- Fixed abutment for a screw that pushes a track wheel's axle along a mower's track beam.
- Datum: the screw's axis.
- Beam: its flat steel web lies 20 mm to one side, parallel to the screw; the lug is welded to it.
- Screw: M10, passing through freely. A 16 mm hexagon nut bears on each face and locks the setting.
- Force: about 1 kN along the screw, either way.
- Room: within 40 mm of the web.
- Exposed to mud and stones, and adjusted by hand with spanners.
- Needed: eight per machine, 4,000 a year.

The force tries to bend the lug over at its weld. With 1 kN at 20 mm, the foot sees 20 N m. A plate 26 mm wide and 6.35 thick has a section modulus of 175 mm³, so stress is 114 MPa, about half the yield of S235.

The lug is laser-cut, tumbled and welded by its straight 26 mm edge. An 11 mm hole gives the M10 screw clearance, so small welding errors don't bind it. The free end is a 13 mm radius about the screw. That reaches past the nut's corners, which lie at 9.2 mm, and ends 33 mm from the web. Both faces stay plain, because the two nuts clamp on them. The outline is symmetrical about the screw, so the lug can't be welded on the wrong way round.

The part in FreeCAD (millimetres):

```python
"""Tension lug. Origin on the screw's axis."""

import FreeCAD as App
import Part
from FreeCAD import Vector

LINK = 6.35
CLEAR = {3: 3.4, 4: 4.5, 5: 5.5, 6: 6.6, 8: 9, 10: 11, 12: 13}
TENSION_OFF = 20
LUG_R = 13

x = -LINK / 2
a = Vector(x, -TENSION_OFF, -LUG_R)
b = Vector(x, 0, -LUG_R)
c = Vector(x, 0, LUG_R)
d = Vector(x, -TENSION_OFF, LUG_R)

outline = Part.Wire([
    Part.LineSegment(a, b).toShape(),
    Part.Arc(b, Vector(x, LUG_R, 0), c).toShape(),
    Part.LineSegment(c, d).toShape(),
    Part.LineSegment(d, a).toShape(),
])
lug = Part.Face(outline).extrude(Vector(LINK, 0, 0))
lug = lug.cut(Part.makeCylinder(CLEAR[10] / 2, LINK + 2, Vector(x - 1, 0, 0), Vector(1, 0, 0)))

result = lug
Part.show(result)
```
